At the outer end of a drone's arm, this housing joins a 25 mm tube to a motor and shelters the speed controller. From the motor's axis on the tube's axis, x outward: the tube ends at x −48, brings the controller's supply and signal leads, and has a 2.2 mm cross hole at −66; the motor sits 10 mm up on four M3 on a 25 mm circle, its 64 mm bell turns from 16 mm up, its shaft ends 0.5 mm below its seat, and its leads come down at (−16, 16) through a rubber bush for a 9 mm hole. The controller, 62 x 36 mm with a tail 23.6 mm wide to x −41, hangs 3 mm below the axis on M2.5 screws at (23.5, ±8) and (−27, 0), and a cover with a 2.5 mm drain closes the pod 13 mm below the axis with M2.5 screws at (−28, ±22) and (26.5, ±22). The rotor pulls 28 N and twists 0.65 N·m, the controller carries 22 A and needs air, dust and showers occur, and 320 are needed a year.

Tube clamp, motor seat and controller housing become one piece, milled from 6061-T6, so only one clamp and the motor's screws lie between tube and motor. A casting die would not pay at 320 a year.

The neck grips 35 mm of tube. It is 29 mm across, about 2 mm thick round the bore, and slit below so that one M3 screw closes it. Tapped M2 cross holes take set screws that enter the tube and stop it turning. At the neck's mouth the rotor's pull is only 28 N × 83 mm = 2.3 N·m.

Side walls are 2 mm and the roof under the motor 2.5 mm. The controller hangs on three posts, 10.5 mm below the roof, and ten slots in each side reach above and below the board, 530 mm² in all, so air passes both faces. Rain and dust come in by the same slots, and nothing in the pod keeps them off the board, where they could short bare joints. So the controller gets a conformal coating on both faces, over its solder joints too; the cover's drain lets the water out. The coating is brushed on once the leads are soldered and before the board is screwed to its posts, which hide its upper face under the roof, and a joint that is soldered again is coated again. Pocket corners of 3.1 mm suit a 6 mm cutter. Behind the motor the body stands as a shoulder, 1.5 mm below the bell.

The part in CadQuery (millimetres):

```python
"""Motor pod."""

import math
import cadquery as cq

PITCH = {2: 0.4, 2.5: 0.45, 3: 0.5, 4: 0.7}  # ISO 261 coarse threads
CLEAR = {2: 2.4, 2.5: 2.9, 3: 3.4, 4: 4.5}  # ISO 273 clearance holes
RUN_OUT = 2  # pilot hole beyond a blind thread
LEAD_IN = 0.3
TUBE_D = 25
TUBE_BORE = 25.1
TUBE_TO = 400
SLIT_W = 2
PINCH_SEAT, PINCH_SEAT_D = 4.5, 6
MOTOR_X = 448
POD_SIDE = [(-44, 16, 1), (-31, 27, 4), (30.5, 27, 3), (36, 21, 3), (38.5, 9, 3)]
POD_BACK = POD_SIDE[0][0]
POD_TOP, POD_BOTTOM, POD_ROOF, POD_WALL = 10, -13, 2.5, 2
POD_SEAT_R, POD_THREAD = 34, 6
POD_DIMPLES, POD_DIMPLE = [(-33, -19.5), (-33, 19.5)], (3.4, 1.5)  # in the shoulder behind the motor
NECK_D, NECK_END, NECK_KEEL, NECK_LUG = 29, -83, (4.5, 21.5), 8
NECK_PINCH_Z, NECK_PIN_X, NECK_SLIT_TO, NECK_WAY_D = -17.3, -66, -56, 14
VENTS, VENT_PITCH, VENT_W, VENT_H, VENT_Z = 10, 4.2, 2.2, 12.5, -2  # rain and dust pass them too, so the soldered controller is coated on both faces
DOME_SCREWS = [(x, y) for x in (-28, 26.5) for y in (-22, 22)]
DOME_BOSS_R, POD_CORNER = 3.2, 3.1
ESC_Z = -3
ESC_SCREWS = [(23.5, -8), (23.5, 8), (-27, 0)]
ESC_POST_D = 6
MOTOR_SCREWS = [(12.5, 0), (0, 12.5), (-12.5, 0), (0, -12.5)]  # four M3 on a 25 circle
BASE_VENT_R = 23


def polar(r, angle):
    return r * math.cos(math.radians(angle)), r * math.sin(math.radians(angle))


def outline(corners):
    """A polygon through corners (x, y, radius)."""
    points = [c[:2] for c in corners]
    sketch = cq.Sketch().polygon([*points, points[0]])
    for x, y, r in corners:
        if r:
            sketch = sketch.reset().vertices(cq.selectors.NearestToPointSelector((x, y, 0))).fillet(r)
    return sketch.reset()


def keeled(d, keel, start, length):
    """A round section with a tapering rib below it, for a pinch screw."""
    half, depth = keel
    touch = polar(d / 2, math.degrees(math.acos(d / 2 / math.hypot(half, depth)) - math.atan2(depth, half)))
    return (
        cq.Workplane("YZ", origin=(start, 0, 0))
        .moveTo(*touch)
        .threePointArc((0, d / 2), (-touch[0], touch[1]))
        .lineTo(-half, -depth)
        .lineTo(half, -depth)
        .close()
        .extrude(length)
    )


def level(z):
    return cq.Workplane("XY", origin=(0, 0, z))


def bore(plane, origin, d, depth):
    """A round cutter from origin along the plane's normal."""
    return cq.Workplane(plane, origin=origin).circle(d / 2).extrude(depth)


def drill(part, places, z, d, depth):
    """Upright holes into the part from height z, downwards if depth is negative."""
    return part.cut(level(z).pushPoints(places).circle(d / 2).extrude(depth))


def tap(part, places, z, size, depth):
    """Blind threads into the part, upwards from height z."""
    part = drill(part, places, z, size, depth)
    return drill(part, places, z, size - PITCH[size], depth + RUN_OUT)


def slit(start, end, depth):
    return level(0).center((start + end) / 2, 0).slot2D(abs(end - start) + SLIT_W, SLIT_W).extrude(-depth)


def pinch(part, x, z):
    """Seat, clearance hole and thread of an M3 screw across the slit of the part."""
    return (
        part.cut(bore("XZ", (x, -PINCH_SEAT, z), PINCH_SEAT_D, TUBE_D))
        .cut(bore("XZ", (x, 0, z), CLEAR[3], TUBE_D))
        .cut(bore("XZ", (x, 0, z), 3, -TUBE_D))
    )


def pod_plan():
    return outline([*POD_SIDE, (36.5, 0, 8), *((x, -y, r) for x, y, r in POD_SIDE[::-1])])


def pod_room():
    """The pocket for the speed controller, round the four bosses of the dome's screws."""
    (rear, y), (front, _) = DOME_SCREWS[1], DOME_SCREWS[3]
    wall, boss = POD_SIDE[1][1] - POD_WALL, y - DOME_BOSS_R
    side = [(POD_BACK + POD_WALL, 13, POD_CORNER), (-35, boss, POD_CORNER), (rear + DOME_BOSS_R, boss, 2.5), (rear + DOME_BOSS_R, wall, POD_CORNER),
            (front - DOME_BOSS_R, wall, POD_CORNER), (front - DOME_BOSS_R, boss, 2.5), (33.5, boss, POD_CORNER)]
    return outline([*side, *((x, -y, r) for x, y, r in side[::-1])])


def esc_posts(height):
    """What the speed controller is screwed to."""
    return level(ESC_Z).pushPoints(ESC_SCREWS).circle(ESC_POST_D / 2).extrude(height)


def pod_seat():
    """What is cut down to the motor's seat; the rest stands as a shoulder behind the motor."""
    return (
        level(POD_TOP)
        .circle(POD_SEAT_R)
        .extrude(NECK_D)
        .moveTo(POD_SEAT_R - 20, 0)
        .rect(2 * POD_SEAT_R, 2 * POD_SEAT_R)
        .extrude(NECK_D)
    )


def pod_vents(y, depth):
    return (
        cq.Workplane("XZ", origin=(0, y, VENT_Z))
        .rarray(VENT_PITCH, 1, VENTS, 1)
        .slot2D(VENT_H, VENT_W, 90)
        .extrude(depth)
    )


PHASE_HOLE = polar(BASE_VENT_R, 135)
ROOF_HOLE_D = 9

roof = POD_TOP - POD_ROOF
part = level(POD_BOTTOM).placeSketch(pod_plan()).extrude(NECK_D / 2 - POD_BOTTOM)
part = part.cut(pod_seat())
part = part.union(keeled(NECK_D, NECK_KEEL, NECK_END, POD_BACK - NECK_END))
part = part.cut(
    cq.Workplane("XY", origin=(NECK_END + NECK_LUG, 0, -NECK_D / 2 - NECK_D))
    .box(-NECK_END, NECK_D, NECK_D, centered=(False, True, False))
)
part = part.cut(level(POD_BOTTOM).placeSketch(pod_room()).extrude(roof - POD_BOTTOM))
part = part.union(esc_posts(roof - ESC_Z))

part = part.cut(bore("YZ", (NECK_END, 0, 0), TUBE_BORE, TUBE_TO - MOTOR_X - NECK_END))
mouth = cq.Solid.makeCone(
    TUBE_BORE / 2 + LEAD_IN, TUBE_BORE / 2, LEAD_IN, pnt=cq.Vector(NECK_END, 0, 0), dir=cq.Vector(1, 0, 0)
)
part = part.cut(cq.Workplane(obj=mouth))
part = part.cut(bore("YZ", (NECK_END, 0, 0), NECK_WAY_D, POD_BACK + POD_WALL - NECK_END))
part = part.cut(bore("XZ", (NECK_PIN_X, NECK_D / 2, 0), 2, NECK_D))
part = part.cut(slit(NECK_END, NECK_SLIT_TO, NECK_D))
part = pinch(part, NECK_END + NECK_LUG / 2, NECK_PINCH_Z)

part = drill(part, MOTOR_SCREWS, POD_TOP, CLEAR[3], -POD_ROOF)
part = drill(part, POD_DIMPLES, NECK_D / 2, POD_DIMPLE[0], -POD_DIMPLE[1])
part = drill(part, [(0, 0), PHASE_HOLE], POD_TOP, ROOF_HOLE_D, -POD_ROOF)
part = tap(part, DOME_SCREWS, POD_BOTTOM, 2.5, POD_THREAD)
part = tap(part, ESC_SCREWS, ESC_Z, 2.5, POD_THREAD)
for side in (-1, 1):
    part = part.cut(pod_vents(side * POD_SIDE[1][1], side * (POD_WALL + 1)))

result = part
```
